Two vacuum lip seals run on a 45 mm shaft, and the space between them is pumped or filled with helium to test them. This part keeps the seals apart and lets gas through.

Measured from the housing's chamber face, the seals occupy 7.6 to 15.6 mm and 21.6 to 29.6 mm in a 62 mm bore. Their stiff outer rims span 57 to 62 mm in diameter. The housing has a shallow groove round the bore at 18.6 mm, with one 3 mm suction hole leading out of it.

The fitter cannot see that hole, so the part must work at any angle and either way up. Air pressure on a seal can press on it with 145 N. It must slide out by hand when seals are changed. We need 300 a year.

Working at any angle means gas has to travel round the outside to reach the one suction hole. The part is therefore a lantern ring: a turned ring with a groove round it and radial holes.

It is 6 mm wide, which fills the gap between the seals. The outside is 61.9 mm, a loose fit in the 62 mm bore, with chamfered edges so that it does not catch. The 54 mm bore stands well clear of the shaft and supports each seal's rim.

The groove is 3 mm wide and goes down to 59 mm, and four 2 mm holes join it to the bore. Together they open 12.6 mm², more than the 7.1 mm² of the suction hole, so the ring does not throttle it. All of this is symmetrical about mid-width.

6061 is enough: 145 N on the 424 mm² left under the groove, between the holes, is 0.34 MPa.

The part in build123d (millimetres):

```python
"""Seal spacer. A lantern ring: its groove and holes join the space between the vacuum seals to the suction hole, however it is turned.

Its origin is the middle of one end face, which lies 15.6 from the housing's chamber face."""

import math
from build123d import *

EDGE = 0.5
SEAL_D = 62
SPACER_W, SPACER_GROOVE_D, SPACER_GROOVE_W, SPACER_HOLE_D, SPACER_HOLE_ANGLES = 6, 59, 3, 2, (0, 90, 180, 270)
UPWARD = (Align.CENTER, Align.CENTER, Align.MIN)


def chamfered(profile):
    """The corners (diameter, z) of a turned profile whose rows are (diameter, z) or (diameter, z, chamfer)."""
    corners = []
    for k, (d, z, *edge) in enumerate(profile):
        if not edge:
            corners.append((d, z))
            continue
        for other in (profile[k - 1], profile[(k + 1) % len(profile)]):
            share = edge[0] / math.hypot((other[0] - d) / 2, other[1] - z)
            corners.append((d + (other[0] - d) * share, z + (other[1] - z) * share))
    return corners


def half_section(profile):
    return Plane.XZ * Face(Wire.make_polygon([(d / 2, z) for d, z in chamfered(profile)]))


def ring_section(bore, outside, low, high):
    return half_section([(bore, low), (outside, low), (outside, high), (bore, high)])


SPACER_PROFILE = [(54, 0), (SEAL_D - 0.1, 0, EDGE), (SEAL_D - 0.1, SPACER_W, EDGE), (54, SPACER_W)]

with BuildPart() as spacer:
    revolve(half_section(SPACER_PROFILE), Axis.Z)
    revolve(ring_section(SPACER_GROOVE_D, SEAL_D, (SPACER_W - SPACER_GROOVE_W) / 2, (SPACER_W + SPACER_GROOVE_W) / 2), Axis.Z, mode=Mode.SUBTRACT)
    with Locations(*[Pos(0, 0, SPACER_W / 2) * Rot(0, 0, a) * Rot(0, 90, 0) for a in SPACER_HOLE_ANGLES]):
        Cylinder(SPACER_HOLE_D / 2, SEAL_D, align=UPWARD, mode=Mode.SUBTRACT)

result = spacer.part
```
